Upper half of a hollow drone arm that ends in a motor cup. 3,000 a year: four white and two red on each drone. Datum: centre of the tube's inner end, x outward, z up.

- Lower half: the seam follows the tube's axis, level to x = 41.5, then up a 350 mm radius to 18 degrees, and level again at z = 43.5 round the cup. There the tube is 38 mm across at its root, and the cup 87 mm across about x = 266.5.
- Coupling plug: a 35.3 mm sleeve fills the first 25.5 mm of the tube. Glue and four 2.4 mm blind rivets hold it, at x = 17.5 on the top, the bottom and both sides.
- A collar with a 39.9 mm bore slides along the first part of the tube.
- Motor: up to 68 mm across, dropped in from above.
- Motor plate: a ring-shaped wall, 73.8 mm across, ends at z = 67.6 and pushes up with the rotor's 40 N.
- Wire grommet: a rubber cap, 36.4 mm across when free, is squeezed between the halves where the tube's axis passes x = 159, z = 20. It keeps rain that falls into the cup out of the tube.
- Rain runs over the seam; leads inside stay dry.

Splitting the arm along its axis and at the cup's widest line leaves each half free of undercuts, so it is moulded in PA6-GF30 with all its holes. The wall is 1.2 mm throughout. Bonded to its partner, the tube bears about 9 MPa at the root under 10.7 N m.

This half has the outer lip of the 2 mm lap. It hangs over the joint, so water runs past it.

The tube stays at 38 mm through its bend and then flares 1.3 degrees a side toward the cup. An 8 mm radius blends the two where the bending turns into the barrel.

The cup's top turns in at a 5 mm radius to a 72 mm mouth at z = 69. The motor passes it, while the plate's wall bears under the rim and cannot pull out. One rivet hole pierces the top of the tube, 17.5 mm from the root. Two more on the seam are open notches, which need no side cores.

The part in FreeCAD (millimetres):

```python
"""Arm top."""

import math

import FreeCAD as App
import Part
from FreeCAD import Vector

WHEELBASE = 1200
ROTOR_R = WHEELBASE / 2
GLUE = 0.1
WALL, LAP = 1.2, 2  # at full power a rotor rises 4 mm and leans 1 degree, and the shells bear 18 MPa
STUB_END = 315
ARM_D, ARM_FLARE, ARM_BLEND = 38, 1.3, 8  # the tube widens by this angle from its bend to the cup
ARM_BEND_AT, ARM_BEND_R, ARM_SWEEP, ARM_FLARE_L = 375, 350, 18, 90
CUP_D, CUP_H, CUP_TOP, CUP_WAIST = 87, 55, 69, 29.5  # the waist counts from the floor of the cup
CUP_BARREL_R, CUP_HEEL_R, CUP_RIM_R = 85, 6, 5
MOUNT_D = 72
NOSE_L = 13.5
SEAT_GAP = 0.5
FLANGE_T = 4
ARM_GAP = 0.5
RIVET_HOLE_D = 2.5
ARM_RIVET_AT = 351


def sin(angle):
    return math.sin(math.radians(angle))


def cos(angle):
    return math.cos(math.radians(angle))


def tan(angle):
    return math.tan(math.radians(angle))


FLANGE_Z = NOSE_L + SEAT_GAP
FLANGE_AT = STUB_END + FLANGE_Z
ARM_START = FLANGE_AT + FLANGE_T + ARM_GAP
CUP_FLOOR = CUP_TOP - CUP_H
WAIST_Z = CUP_FLOOR + CUP_WAIST
CUP_PLACE = Vector(ROTOR_R - ARM_START, 0, CUP_FLOOR)  # from the root of the arm


def bend_points(y, z):
    """Start, middle and end of the bend in the axis of the tube, moved by y and z."""
    return [Vector(ARM_BEND_AT - ARM_START + ARM_BEND_R * sin(angle), y, z + ARM_BEND_R * (1 - cos(angle)))
            for angle in (0, ARM_SWEEP / 2, ARM_SWEEP)]


def lapped(form, below, side):
    """The lower (-1) or upper (1) half of a shell, which is a form less the same form inset by the wall.
    below(z) is all that lies under the parting raised by z. The lower half has the inner lip, and a glue line parts the two."""
    gap = -side * GLUE / 2
    lower = form(WALL / 2 + gap).common(below(LAP / 2 - gap)).fuse(below(-LAP / 2 - gap))
    part = form(0)
    part = part.common(lower) if side < 0 else part.cut(lower)
    return part.cut(form(WALL))


def section_arc(x, z, radius, start, end):
    """An arc in the XZ plane round (x, z), between two angles."""
    return Part.Arc(*[Vector(x + radius * cos(angle), 0, z + radius * sin(angle))
                      for angle in (start, (start + end) / 2, end)]).toShape()


def cup_outline(inset):
    """Half the section of the closed barrel, inset from its outside."""
    barrel_x = CUP_D / 2 - CUP_BARREL_R
    heel_z, rim_z = CUP_HEEL_R, CUP_H - CUP_RIM_R
    heel_angle = math.degrees(math.asin((heel_z - CUP_WAIST) / (CUP_BARREL_R - CUP_HEEL_R)))
    rim_angle = math.degrees(math.asin((rim_z - CUP_WAIST) / (CUP_BARREL_R - CUP_RIM_R)))
    heel_x = barrel_x + (CUP_BARREL_R - CUP_HEEL_R) * cos(heel_angle)
    rim_x = barrel_x + (CUP_BARREL_R - CUP_RIM_R) * cos(rim_angle)
    bottom, top = Vector(0, 0, inset), Vector(0, 0, CUP_H - inset)
    return Part.Face(Part.Wire([
        Part.makeLine(bottom, Vector(heel_x, 0, inset)),
        section_arc(heel_x, heel_z, CUP_HEEL_R - inset, -90, heel_angle),
        section_arc(barrel_x, CUP_WAIST, CUP_BARREL_R - inset, heel_angle, rim_angle),
        section_arc(rim_x, rim_z, CUP_RIM_R - inset, rim_angle, 90),
        Part.makeLine(Vector(rim_x, 0, CUP_H - inset), top),
        Part.makeLine(top, bottom),
    ]))


def arm_form(inset):
    """The upswept tube, which flares and blends into its closed cup, as a solid. Its root is at x = 0; inset, it runs on past it."""
    radius = ARM_D / 2 - inset
    root = Vector(-inset, 0, 0)
    bend = bend_points(0, 0)
    path = Part.Wire([Part.makeLine(root, bend[0]), Part.Arc(*bend).toShape()])
    profile = Part.Wire([Part.makeCircle(radius, root, Vector(1, 0, 0))])
    tube = path.makePipeShell([profile], True, False)
    flare = Part.makeCone(radius, radius + ARM_FLARE_L * tan(ARM_FLARE), ARM_FLARE_L,
                          bend[2], Vector(cos(ARM_SWEEP), 0, sin(ARM_SWEEP)))
    cup = cup_outline(inset).revolve(Vector(0, 0, 0), Vector(0, 0, 1), 360).translated(CUP_PLACE)
    part = tube.fuse(flare).fuse(cup)
    # the seam between the flare and the cup
    seam = [e for e in part.Edges if e.BoundBox.XMin > bend[2].x and isinstance(e.Curve, Part.BSplineCurve)]
    return part.makeFillet(ARM_BLEND + inset, seam)


def below_arm(z):
    """The parting follows the axis of the tube up to the waist of the cup, and runs level from there."""
    start, end, floor = -ARM_D - CUP_D, ROTOR_R, -2 * CUP_D
    y = -2 * CUP_D
    bend = bend_points(y, z)
    flare_end = Vector(bend[2].x + (WAIST_Z + z - bend[2].z) / tan(ARM_SWEEP), y, WAIST_Z + z)
    root = Vector(start, y, z)
    outline = Part.Wire([
        Part.makeLine(root, bend[0]),
        Part.Arc(*bend).toShape(),
        Part.makeLine(bend[2], flare_end),
        Part.makeLine(flare_end, Vector(end, y, WAIST_Z + z)),
        Part.makeLine(Vector(end, y, WAIST_Z + z), Vector(end, y, floor)),
        Part.makeLine(Vector(end, y, floor), Vector(start, y, floor)),
        Part.makeLine(Vector(start, y, floor), root),
    ])
    return Part.Face(outline).extrude(Vector(0, 4 * CUP_D, 0))


def notched(half, side):
    """The rivet holes that lie on the seam are notches, open toward the other half."""
    x, radius = ARM_RIVET_AT - ARM_START, RIVET_HOLE_D / 2
    for seam_y in (-ARM_D / 2, ARM_D / 2):
        y = seam_y - 2 * WALL
        left, right = Vector(x - radius, y, 0), Vector(x + radius, y, 0)
        open_end = Vector(0, 0, -side * 2 * LAP)
        outline = Part.Wire([
            Part.makeLine(left + open_end, left),
            Part.Arc(left, Vector(x, y, side * radius), right).toShape(),
            Part.makeLine(right, right + open_end),
            Part.makeLine(right + open_end, left + open_end),
        ])
        half = half.cut(Part.Face(outline).extrude(Vector(0, 4 * WALL, 0)))
    return half


def upper_arm():
    """The upper half, with the mouth of the cup."""
    shell = lapped(arm_form, below_arm, 1)
    mouth = Part.makeCylinder(MOUNT_D / 2, 4 * WALL, CUP_PLACE + Vector(0, 0, CUP_H - 2 * WALL))
    rivet_hole = Part.makeCylinder(RIVET_HOLE_D / 2, 4 * WALL,
                                   Vector(ARM_RIVET_AT - ARM_START, 0, ARM_D / 2 - 2 * WALL))
    return notched(shell.cut(mouth), 1).cut(rivet_hole)


result = upper_arm()
Part.show(result)
```
